- Closes the end of a shaft at five places in a robot's lift.
- Four places: the lower end of a 20 mm guide rod with an M5 thread. The rod slides in a tube of 26.6 mm bore. At the top of its travel the washer must catch on the end of a bronze bush, bore 20.2 mm with a 0.5 mm chamfer. At the bottom, a steel rib lies 5.5 mm under the rod's end.
- Fifth place: the top of a 14 mm gearbox shaft with an M5 thread, where it holds a pinion of 29 mm root diameter on the shaft.
- Load: if a limit switch fails, the lift drives into the four stops with up to 9 kN.
- Greasy, indoors.
- 1,000 a year in all.

The rods set the size. The washer must pass a 26.6 mm tube and still catch a bush whose chamfered mouth is 21.2 mm wide. At 25 mm it has 0.8 mm of air all round and an annulus of about 138 mm² on the bush. A quarter of 9 kN presses there with 16 MPa.

Only 5.5 mm is free under the rod at its lowest, so the screw's head can't stand proud. The washer is 4 mm thick and countersunk for an M5 screw, which leaves 1.5 mm above the rib. The plain face goes against the rod and meets the bush; the outer rim on the countersunk side has a 0.5 mm chamfer.

On the pinion the same 25 mm stays inside the tooth roots, so one part serves all five places. It is turned from free-cutting bar, countersunk and parted off, then tumbled and zinc plated.

The part in build123d (millimetres):

```python
"""End washer."""

from build123d import *

CLEAR = {3: 3.4, 4: 4.5, 5: 5.5, 6: 6.6, 8: 9.0}
SINK = {3: 6.9, 4: 9.2, 5: 11.4, 6: 13.6, 8: 18.2}
LEAD_IN = 0.5
WASHER_D, WASHER_T = 25, 4
UP = (Align.CENTER, Align.CENTER, Align.MIN)
DOWN = (Align.CENTER, Align.CENTER, Align.MAX)


def drilled(d, depth):
    Cylinder(d / 2, depth, align=DOWN, mode=Mode.SUBTRACT)


def countersunk(size, depth):
    Cone(CLEAR[size] / 2, SINK[size] / 2, (SINK[size] - CLEAR[size]) / 2, align=DOWN, mode=Mode.SUBTRACT)
    drilled(CLEAR[size], depth)


with BuildPart() as washer:
    Cylinder(WASHER_D / 2, WASHER_T, align=UP)
    chamfer(washer.edges().sort_by(Axis.Z)[-1], LEAD_IN)
    with Locations((0, 0, WASHER_T)):
        countersunk(5, WASHER_T)

result = washer.part
```
